Please design the body of a laboratory bosshead, which holds two rods at 90° within 1°. Take the middle of the body as datum, with x along the common axis of two M8 × 1.25 hand screws.

- The screws enter from both ends. Their 14 mm collars stop against faces at x = ±50 mm, and their 8 mm tips, chamfered 1 mm, then stand at x = ±10 mm and must touch nothing.
- Each screw needs at least 10 mm of thread.
- Each screw presses one rod towards the middle with up to 1,560 N, without lasting set.
- Rods measure 8 to 22 mm, must centre themselves on the screw axis, and go in from the side.
- A load of 50 N hangs on one rod, up to 100 mm out.

It works wet, meets ethanol, and sees 0 to 100 °C. Keep it under 190 g. We need 20,000 a year.

Side entry rules out a closed frame, so each rod gets a 90° V-seat and one C-shaped arm that carries the screw's boss. The seats stand back to back, turned 90°.

I choose investment-cast stainless steel 304. Zinc would creep at 100 °C, and wax needs no draft, which would tilt the rods. Only the gate and the two tapped holes are machined.

- **Seat:** 26 mm long, with flanks flat out to 12.6 mm from the root; a 22 mm rod touches at 11 mm.
- **Opening:** 25 mm from boss to short wing.
- **Arm:** a 13.5 × 4.5 mm flange alone would see about 560 MPa at 1,560 N, against a yield of 205 MPa. A rib 6.5 mm thick and 9 mm high brings this to 106 MPa, or an estimated 150 MPa with curvature.
- **Flare:** a 3.5 mm radius eases the step from long wing to flange.
- **Bosses:** 16 mm across and 11 mm long, countersunk outside, leaving 4 mm of wall round the thread.

The part in build123d (millimetres):

```python
"""Body."""

from math import sqrt
from build123d import *

OPENING = 25  # boss to short wing; each seat takes rod 12 (12 to 12.7) and other rods from 6 to this size, those over 24 endwise
THREAD = 8
BODY_L = 100
BOSS_D, BOSS_L = 16, 11  # the neck between the seats has the same diameter
COUNTERSINK_D = 9
SEAT_L = 26  # along the rod
WING_T, LONG_WING = 3.3, 19.5
ARM_R, ARM_W, ARM_T = 14.9, 13.5, 4.5  # inside radius, width and thickness of the flange
RIB_T, RIB_R, RIB_X, RIB_Y = 6.5, 28, 24, 1  # thickness; radius and centre of the crest
THROAT_R, EDGE_R, WING_R = 0.3, 0.4, 0.5  # outside edges
JOIN_R, CORNER_R, BLEND_R = 0.5, 0.8, 1.2  # inside corners: ends of an arm, root of the V, foot of rib and neck
FLARE_R, FLARE_W = 3.5, ARM_W - 0.1
BOSS_X = BODY_L / 2 - BOSS_L  # inner face of a boss
ROOT_X = WING_T * sqrt(2)  # where the flanks of a 90 degree V meet; the backs of both seats meet in the middle
SHORT_WING = (BOSS_X - OPENING) * sqrt(2) - WING_T
ENDS = [Plane.XY, Plane(origin=(0, 0, 0), x_dir=(-1, 0, 0), z_dir=(0, 1, 0))]  # each rod lies along its plane's normal


def throat():
    """The room for a rod: the V, the hollow of the arm and the face of the boss."""
    with BuildSketch() as room:
        Polygon((ROOT_X, 0), (BOSS_X, ROOT_X - BOSS_X), (BOSS_X, BOSS_X - ROOT_X), align=None)
        fillet(room.vertices().sort_by(Axis.Y)[0], ARM_R)
        fillet(room.vertices().sort_by(Axis.X)[0], CORNER_R)
    return room.sketch


def seat_block():
    """Both wings of a seat, before the throat is taken out."""
    with BuildPart() as seat:
        with BuildSketch(Plane((0, 0, 0), x_dir=(1, -1, 0), z_dir=(1, 1, 0))):  # the back of the long wing
            Rectangle(LONG_WING + FLARE_R, SEAT_L, align=(Align.MIN, Align.CENTER))
            with Locations((LONG_WING + SEAT_L / 2, 0)), GridLocations(0, FLARE_W + SEAT_L, 1, 2):
                RectangleRounded(SEAT_L, SEAT_L, FLARE_R, mode=Mode.SUBTRACT)
        extrude(amount=SHORT_WING)
        fillet(seat.edges(), WING_R)
    return seat.part


def arm_block():
    """Round-topped rib and flange of an arm, before the throat is taken out."""
    with BuildPart() as arm:
        with BuildSketch(Plane.YZ.offset(RIB_X)):
            with Locations((RIB_Y, 0)):
                SlotOverall(2 * RIB_R, RIB_T)
            split(bisect_by=Plane.YZ.offset(RIB_Y))
        revolve(axis=Axis((RIB_X, RIB_Y, 0), (0, 0, 1)))
        with BuildSketch():
            offset(throat(), ARM_T, kind=Kind.INTERSECTION)
        extrude(amount=ARM_W / 2, both=True)
        split(bisect_by=Plane.XZ.offset(1))  # both ends stop inside the neck and the boss
        split(bisect_by=Plane.YZ.offset(EDGE_R - ROOT_X))  # the rib starts inside the other seat
        sides = arm.edges().filter_by(lambda edge: round(abs(edge.center().Z), 2) == RIB_T / 2)
        fillet(sides.filter_by(lambda edge: edge.is_interior), BLEND_R)
        back = arm.edges().filter_by_position(Axis.Y, -RIB_R, -2).group_by(Axis.Z)
        fillet(back[0] + back[-1], EDGE_R)
    return arm.part


def body_casting():
    """The body as cast: two like ends, turned 90 degrees to each other."""
    seat, arm, room = seat_block(), arm_block(), throat()
    with BuildPart() as casting:
        Cylinder(BOSS_D / 2, BODY_L + BOSS_L, rotation=(0, 90, 0))  # the neck and both bosses
        add([end * seat for end in ENDS])
        fillet(casting.edges(Select.NEW).filter_by_position(Axis.X, -BOSS_D / 2, BOSS_D / 2), BLEND_R)
        for end in ENDS:
            add(end * arm)
            fillet([edge for edge in casting.edges(Select.NEW) if not BOSS_D / 2 < abs(edge.center().X) < BOSS_X], JOIN_R)
        Box(BODY_L, BODY_L, BODY_L, mode=Mode.INTERSECT)  # end faces
        with BuildSketch(*ENDS):
            add(room)
        extrude(amount=SEAT_L, both=True, mode=Mode.SUBTRACT)
        fillet(casting.edges(Select.NEW), THROAT_R)
    return casting.part


casting = body_casting()
with BuildPart() as body:
    add(casting)
    with Locations(Plane.YZ.offset(BODY_L / 2), Plane.ZY.offset(BODY_L / 2)):
        CounterSinkHole(THREAD / 2, COUNTERSINK_D / 2, BOSS_L + 2, 90)  # tapped through

result = body.part
```
